- Fixes a thruster's plastic cradle to the floor plate of an underwater vehicle. One stands on each side of the cradle.
- Datum: the line where the cradle's side meets the floor, at mid-length.
- The floor has M4 threads 10.5 mm out from that line, at 19 mm either way along it.
- The cradle has 4.5 mm cross holes 10.5 mm up, at 9 mm either way.
- A steel band passes 19.8 mm above the floor; stay below it.
- Thrust of 130 N per cradle acts along the line, 56.5 mm above the floor, in both directions.
- Sea water; 240 a year.

Two flat faces at right angles with four holes make a bent sheet part: 2 mm 5052-H32, which bends well and stands sea water. It is laser-cut, then folded once at a 2 mm inner radius.

Half the thrust, 65 N at 56.5 mm, tips each angle with 3.7 N m. Over the 38 mm between the floor screws that lifts one of them with 97 N. The foot then bends by 97 x 8.5 = 820 N mm; over half its 50 mm length that is 49 MPa, well below yield.

The foot reaches 17 mm and the upright 16, so each hole keeps over 3 mm to the edge and the upright passes 3.8 mm under the band. All holes stand more than 4 mm clear of the bend, so folding doesn't pull them oval. The free corners are rounded on the foot and cut off by 6 mm on the upright.

The model, in OpenSCAD:

```openscad
// Foot angle.

$fn = 96;

clear_m4 = 4.5;
bend_r = 2;  // inner radius of the bend
saddle_bolt_pitch = 18;
angle_size = [17, 50, 16];  // foot, length, height
angle_t = 2;
angle_hole = 10.5;
angle_pitch = 38;
angle_corner = 6;
foot_r = 3;
eps = 0.01;

// Rectangle from the origin, with only the corner at the origin rounded.
module heel(x, y, r) {
    hull() {
        translate([r, r]) circle(r);
        translate([r, 0]) square([x - r, y]);
        translate([0, r]) square([x, y - r]);
    }
}

// Hole going down from the origin.
module drilled(d, depth) {
    translate([0, 0, -depth - eps])
        cylinder(d = d, h = depth + 2 * eps);
}

// Bent sheet; the heel lies on the y axis, the foot along x.
module bent_angle(foot, length, high, t) {
    rotate([90, 0, 0])
        linear_extrude(height = length, center = true)
            difference() {
                heel(foot, high, bend_r + t);
                translate([t, t]) heel(foot, high, bend_r);
            }
}

// Plan of the foot, rounded at its free corners.
module foot_outline(foot, length) {
    hull() {
        translate([-eps, -length / 2]) square([1, length]);
        for (s = [1, -1])
            translate([foot - foot_r, s * (length / 2 - foot_r)])
                circle(foot_r);
    }
}

// Front view of the upright leg, chamfered at its top corners.
module leg_outline(length, high) {
    polygon([
        [-length / 2, -eps],
        [length / 2, -eps],
        [length / 2, high - angle_corner],
        [length / 2 - angle_corner, high],
        [-length / 2 + angle_corner, high],
        [-length / 2, high - angle_corner]
    ]);
}

module angle() {
    difference() {
        intersection() {
            bent_angle(angle_size[0], angle_size[1], angle_size[2], angle_t);
            translate([0, 0, -eps])
                linear_extrude(height = angle_size[2] + 2 * eps)
                    foot_outline(angle_size[0], angle_size[1]);
            translate([-eps, 0, 0])
                rotate([90, 0, 90])
                    linear_extrude(height = angle_size[0] + 2 * eps)
                        leg_outline(angle_size[1], angle_size[2]);
        }
        for (s = [1, -1]) {
            translate([angle_hole, s * angle_pitch / 2, angle_t])
                drilled(clear_m4, angle_t);
            translate([angle_t, s * saddle_bolt_pitch / 2, angle_hole])
                rotate([0, 90, 0])
                    drilled(clear_m4, angle_t);
        }
    }
}

angle();
```
